- The front frame of a router's moving head. It links two side guards and keeps boards from knocking the dust hoses, yet the operator must see which of the four spindles is at work.
- Datum: centre of the frame's rear face.
- Side guards: flat strips from x = ±280 to ±315, 305 mm high, with M4 nuts at x = ±296, z = ±120.
- Spindles: behind it at x = ±72.5 and ±217.5. They need cooling air.
- Dust brushes move up and down 8 mm behind the frame and must not touch it.
- It isn't a safety guard. Its only steady load is its own weight, with the gantry braking at up to 8 m/s².
- Must come off with a hand tool.
- 150 a year.

Seeing in matters more than strength, so most of the sheet is cut away. It is flat 2 mm DC01, 630 x 305, laser-cut without a bend and painted.

Two windows, each 242 x 244, show a pair of spindles each and let air in. Between and around them remain a 48 mm middle bar, 49 mm sides for the screws, and rails 30.5 high above and below. Two opposite corners of each window are cut off by 75 and carry three slots, 7 wide.

What is left weighs about 1.3 kg. Braking at 8 m/s² puts 10 N on it. Counting only the two rails over the 592 between screws, it bows by 5 x 10 x 592³ / (384 x 210,000 x 41) = 3 mm, less than the 8 to the brushes.

Four M4 screws through 4.5 mm holes hold it, so it comes off from the front.

CAD program (FreeCAD, mm):

```python
"""Head guard."""

import FreeCAD as App
import Part
from FreeCAD import Vector

RIGHT = Vector(1, 0, 0)
BACK = Vector(0, 1, 0)


def pm(size, middle=0):
    return (middle - size, middle + size)


CLEAR = {3: 3.4, 4: 4.5, 5: 5.5, 6: 6.6, 8: 9, 10: 11, 12: 13.5}
SHEET = 2
FRAME_W = 630
FRAME_H = 305
WINDOW_X, WINDOW_H, WINDOW_CUT, WINDOW_BEVEL, LOUVRE = (24, 266), 244, 75, 16, (7, 18)
FRAME_SCREWS = (296, 120)


def holes(points, way, d, depth):
    """Holes from the face that looks toward way."""
    return [Part.makeCylinder(d / 2, depth, p, way * -1) for p in points]


def outline(corners):
    """A closed face through corners (x, z)."""
    points = [Vector(x, 0, z) for x, z in corners]
    return Part.Face(Part.makePolygon(points + points[:1]))


def slot(x, z, length, width):
    """A face with round ends along X, centred on (x, z)."""
    r = width / 2
    left, right = pm(length / 2 - r, x)
    return Part.Face(Part.Wire([
        Part.LineSegment(Vector(left, 0, z - r), Vector(right, 0, z - r)).toShape(),
        Part.Arc(Vector(right, 0, z - r), Vector(right + r, 0, z), Vector(right, 0, z + r)).toShape(),
        Part.LineSegment(Vector(right, 0, z + r), Vector(left, 0, z + r)).toShape(),
        Part.Arc(Vector(left, 0, z + r), Vector(left - r, 0, z), Vector(left, 0, z - r)).toShape(),
    ]))


(inner, outer), z, cut, b = WINDOW_X, WINDOW_H / 2, WINDOW_CUT, WINDOW_BEVEL
windows = [outline([(inner + cut, z), (outer - b, z), (outer, z - b), (outer, cut - z), (outer - cut, -z), (inner + b, -z), (inner, b - z), (inner, z - cut)])]
for k in range(3):  # louvres in the two cut corners
    drop = LOUVRE[0] / 2 + k * LOUVRE[1]
    length = cut - drop - 14
    windows.append(slot(inner + length / 2, z - drop, length, LOUVRE[0]))
    windows.append(slot(outer - length / 2, drop - z, length, LOUVRE[0]))
openings = [w.extrude(BACK * -SHEET) for w in windows]
openings += [o.mirror(Vector(0, 0, 0), RIGHT) for o in openings]

guard = Part.makeBox(FRAME_W, SHEET, FRAME_H, Vector(-FRAME_W / 2, -SHEET, -FRAME_H / 2))
corners = [e for e in guard.Edges if e.BoundBox.YLength > SHEET / 2]
guard = guard.makeFillet(2, corners)
screws = [Vector(x, 0, z) for x in pm(FRAME_SCREWS[0]) for z in pm(FRAME_SCREWS[1])]
guard = guard.cut(openings + holes(screws, BACK, CLEAR[4], SHEET))

result = guard
Part.show(result)
```
